Each shelf carries 20 batteries, 465 N in all, in two rows of ten back to back; every battery takes 65 mm of length and the backs are 2 mm apart. Measured from the shelf's top face, centre line and front end, the first battery begins 24 mm back. The shelf slides in from the front between posts 201 mm apart and fits between two end walls 710.5 mm apart. It rests on supports 30 mm below its top, reaching 24 mm in from the front and 18 mm from the rear. At 13.5 mm down, the front wall has M4 screws at 0 and 79 mm each side, the rear wall M6 bolts at 79 mm each side. A clamp for the batteries below is screwed to each long side with M4 at 117, 357 and 597 mm, 23 mm down. Those batteries' tops are 41 mm down. On the shelf, a padded bar presses each row toward the centre line, 66 mm above the shelf's top; a fixed strip 2 mm thick hangs between the two rows' upper edges, its lower edge 140 mm above the shelf's top. A year's need is 1,800, for indoor use.

Over the clear span of 668 mm the load gives 465 x 668 / 8 = 38.8 Nm. A tray in 2 mm sheet with 30 mm edges folded down takes this at about 48 MPa in the side edges, with the clamps' screw holes taken out. The edges stand on the supports and end 11 mm above the batteries below.

It is 199 mm wide, leaving 1 mm of play at each post. Ten tabs, 20 mm wide, are lanced up 8 mm along the centre line, one for each pair of batteries. They hold the rows' feet and the fixed strip holds their upper edges, so one row can be clamped while the other is missing. With the tabs alone, a clamped row could tip inward.

The M4 threads are drawn and tapped collars, the two rear M6 threads clinch nuts, since nobody can reach inside the folded edge. Punching makes tabs, collars and holes in one setting. Galvanised DX51D needs no later coating. The corners are left open for the four bends.

The part in CadQuery (millimetres):

```python
"""Shelf. Tray for one string, all four edges folded down; its top face is z = 0.

y counts from the cabinet's front, so the shelf's front end is y = 40; its centre line is x = 0.
"""

import cadquery as cq

FRAME_T = 1.5
DECK_T = 2
COLLAR_H = 1.3  # drawn and tapped collars
CLINCH = {4: (5.4, 7.9, 2), 5: (6.4, 8.7, 2), 6: (8.7, 11, 4)}  # self-clinching nuts: hole, body, height
FRONT_Y = 38
FRAME_FRONT = FRONT_Y + DECK_T
BAY_YS = (64, 730)  # each side is open between post and bulkhead
BAY_Y = sum(BAY_YS) / 2
POST_X = 102
POST_INNER = POST_X - FRAME_T
BULKHEAD_Y = 752  # its rear face
TIER_PITCH = 192
SHELF_SCREW_X, SHELF_SCREW_DROP = 79, 13.5
SHELF_FLANGE, SHELF_PLAY = 30, 1  # play at each side
SHELF_X = POST_INNER - SHELF_PLAY
SHELF_REAR = BULKHEAD_Y - FRAME_T
BLOCK_W = 65
ROW_COUNT = 10
BLOCK_YS = [BAY_YS[0] + (k + 0.5) * BLOCK_W for k in range(ROW_COUNT)]
LANCE_W, LANCE_L = 20, 9  # the centre stops in each deck
HOLD_SCREW_YS = (-240, 0, 240)
HOLD_SCREW_RISE = 169
SIDES = (-1, 1)


def bent(width, length, t):
    """A sheet along y with both long edges folded down; its top face is z = 0."""
    outer = (
        cq.Workplane("XY", origin=(0, 0, -SHELF_FLANGE))
        .box(width, length, SHELF_FLANGE, centered=(True, True, False))
        .edges("|Y and >Z")
        .fillet(2 * t)
    )
    inner = (
        cq.Workplane("XY", origin=(0, 0, -SHELF_FLANGE))
        .box(width - 2 * t, length, SHELF_FLANGE - t, centered=(True, True, False))
        .edges("|Y and >Z")
        .fillet(t)
    )
    return outer.cut(inner)


def tapped_collars(body, face, points, d, t):
    """Collars drawn away from the face that the points lie on, and tapped."""
    collars = face.workplane(offset=-t).pushPoints(points).circle((d + t) / 2).extrude(-COLLAR_H)
    taps = face.pushPoints(points).circle(d / 2).extrude(-(t + COLLAR_H))
    return body.union(collars).cut(taps)


def centre_stops(body):
    """Tabs lanced up from a deck on its centre line, one between each two blocks that stand back to back."""
    windows = (
        cq.Workplane("XY")
        .pushPoints([(-LANCE_L / 2, y) for y in BLOCK_YS])
        .rect(LANCE_L, LANCE_W)
        .extrude(-DECK_T)
    )
    tab = (
        cq.Workplane("XY", origin=(0, 0, -DECK_T))
        .box(DECK_T, LANCE_W, LANCE_L + DECK_T / 2, centered=(True, True, False))
        .edges("|Y and <X and <Z")
        .fillet(DECK_T / 2)
    )
    body = body.cut(windows)
    for y in BLOCK_YS:
        body = body.union(tab.translate((0, y, 0)))
    return body


relief = 2.5 * DECK_T
depth = SHELF_REAR - FRAME_FRONT
middle = (0, (FRAME_FRONT + SHELF_REAR) / 2, 0)

shelf = bent(2 * SHELF_X, depth - 2 * relief, DECK_T).translate(middle)
shelf = shelf.union(
    bent(depth, 2 * (SHELF_X - relief), DECK_T).rotate((0, 0, 0), (0, 0, 1), 90).translate(middle)
)

for s in SIDES:
    side = cq.Workplane(
        cq.Plane(
            origin=(s * SHELF_X, BAY_Y, HOLD_SCREW_RISE - TIER_PITCH),
            xDir=(0, 1, 0),
            normal=(s, 0, 0),
        )
    )
    shelf = tapped_collars(shelf, side, [(y, 0) for y in HOLD_SCREW_YS], 4, DECK_T)

front = cq.Workplane("XZ", origin=(0, FRAME_FRONT, 0))
shelf = tapped_collars(shelf, front, [(k * SHELF_SCREW_X, -SHELF_SCREW_DROP) for k in (-1, 0, 1)], 4, DECK_T)

nut_holes = (
    cq.Workplane("XZ", origin=(0, SHELF_REAR, 0))
    .pushPoints([(s * SHELF_SCREW_X, -SHELF_SCREW_DROP) for s in SIDES])
    .circle(CLINCH[6][0] / 2)
    .extrude(8)
)
shelf = shelf.cut(nut_holes)

result = centre_stops(shelf)
```
